In a butterfly valve for 80 mm pipes, this part shuts off water with up to 50% glycol at -10 to 120 °C by a quarter turn in a rubber seat of 76.8 mm free bore, which it must squeeze by 0.6 mm all round; where the stem passes, flats of the seat 35.4 mm from the centre need 0.9 mm of squeeze. A 16 mm stem runs right through it along a diameter and turns it with up to 40 Nm through a hardened pin, 6 mm thick and 24 mm long, which lies 27 mm from the centre and parallel to the pipe when shut. It works against 3 bar, must survive 16 bar (7.6 kN) on one face, and should block the open pipe as little as possible; 10,000 are needed a year.

A squeeze of 0.6 mm a side on a 76.8 mm bore makes the disc 78 mm across. Its rim is part of a ball, which keeps the same radius as it turns, so a small error in the shut angle does not change the squeeze. The rim's edges are rounded to 1.5 mm because they slide into rubber.

It is investment-cast in stainless 304, which stands the water uncoated and gives the thin plate and the boss in one piece. The plate tapers from 8 mm to 5 mm to leave the water room. With 16 bar on one face, half the load acts 16.6 mm from the stem's axis. Beside the boss the plate thins towards the rim and counts as about 6.4 mm thick: 3,820 × 16.6 / (72.6 × 6.4² / 6) = 128 MPa at most.

The boss is 22 mm thick, which leaves 3 mm of wall round the stem. At 40 Nm the pin presses on each wall with 40,000 / 19 = 2.1 kN, or 117 MPa over 6 × 3 mm. The boss ends lie 36.3 mm from the centre and press into the seat's flats.

The model, in CadQuery:

```python
"""Disc."""

import math
import cadquery as cq

DISC_D, DISC_RIM, DISC_T, DISC_BOSS, DISC_END = 78, 5, 8, 22, 36.3
RIM_R, END_R = 1.5, 1  # on the disc's edges that enter the rubber
STEM_D = 16
PIN_D = 6
PIN_AT = 27
PIN_PRESS = 0.03

r = DISC_D / 2
edge = math.sqrt(r**2 - (DISC_RIM / 2) ** 2)

section = (
    cq.Sketch()
    .segment((edge, DISC_RIM / 2), (10, DISC_T / 2))
    .segment((0, DISC_T / 2))
    .segment((0, -DISC_T / 2))
    .segment((10, -DISC_T / 2))
    .segment((edge, -DISC_RIM / 2))
    .arc((edge, -DISC_RIM / 2), (r, 0), (edge, DISC_RIM / 2))  # the rim is part of a ball
    .assemble()
    .vertices(">X")
    .fillet(RIM_R)
    .reset()
)

plate = (
    cq.Workplane("XZ")
    .placeSketch(section)
    .revolve(360, (0, 0, 0), (0, 1, 0))
    .intersect(cq.Workplane("XY").box(2 * DISC_D, 2 * DISC_END, DISC_D))
    .faces("|Y")
    .edges()
    .fillet(END_R)
)

boss = (
    cq.Workplane("XZ")
    .circle(DISC_BOSS / 2)
    .extrude(DISC_END, both=True)
    .faces("|Y")
    .edges()
    .fillet(END_R)
)

stem = cq.Workplane("XZ").circle(STEM_D / 2).extrude(DISC_D / 2, both=True)
pin = (
    cq.Workplane("XY")
    .center(0, PIN_AT)
    .circle((PIN_D - PIN_PRESS) / 2)
    .extrude(DISC_D / 2, both=True)
)

result = plate.union(boss).cut(stem).cut(pin)
```
